- Two of these sit end to end on a servo motor's shaft and carry its magnets; 10,000 are needed a year.
- Shaft: 12.98 mm across, with one straight key for both, 3 mm wide, its top 7.7 mm from the axis.
- Magnets: eight round each core, 15 mm long, with flat backs 8.2 mm wide lying 11 mm from the axis. They are bonded on.
- To reduce cogging, the magnets of one core must stand 7.5° from those of the other.
- The core carries magnetic flux between neighbouring magnets.
- Load: 1 Nm each at peak, up to 6000 rpm.
- Potted motor interior, dry and warm.

The 7.5° offset could be had with two different cores. One shape is enough if its corners stand 3.75° off the keyway: turned over, it points the other way, and the pair differs by 7.5°. One press tool then makes both.

The section is the same along all 15 mm, which suits pressing and sintering from iron powder. Steel is needed for the flux, and the bore is sized afterwards to 13 mm. That leaves 0.02 mm on the shaft for adhesive.

Outside it is an octagon, 22 mm across flats. With its corners rounded to 0.8 mm, each flat is still about 8.4 mm wide, so an 8.2 mm magnet lies fully supported. There is 4.5 mm of steel between bore and flat.

The keyway is 3.02 mm wide and reaches 8 mm from the axis, 0.3 mm above the key. It points almost at a corner, where the wall is thickest.

The part in CadQuery (millimetres):

```python
"""Rotor core. Its corners stand half the skew off its keyway, so the second core, turned over, lies the whole skew from the first."""

import math

import cadquery as cq

FIT = 0.02  # play of the keyway over the key's width
STACK_L = 30
POLES, CORE_AF, CORE_BORE, CORE_L = 8, 22, 13, STACK_L / 2
SKEW = 7.5  # between the two rows of magnets: half a period of the cogging
END_KEY = (3, 12, 1.8)
KEY_W = END_KEY[0]
HUB_KEYWAY = 1.4
bore = CORE_BORE

keyway = (
    cq.Workplane("XY")
    .box(CORE_BORE / 2 + HUB_KEYWAY + 0.1, KEY_W + FIT, CORE_L, centered=(False, True, False))
    .edges("|Z")
    .fillet(0.25)
)

core = (
    cq.Workplane("XY")
    .polygon(POLES, CORE_AF / math.cos(math.pi / POLES))
    .extrude(CORE_L)
    .edges("|Z")
    .fillet(0.8)
    .rotate((0, 0, 0), (0, 0, 1), SKEW / 2)
    .cut(cq.Workplane("XY").circle(bore / 2).extrude(CORE_L))
    .cut(keyway)
)

result = core
```
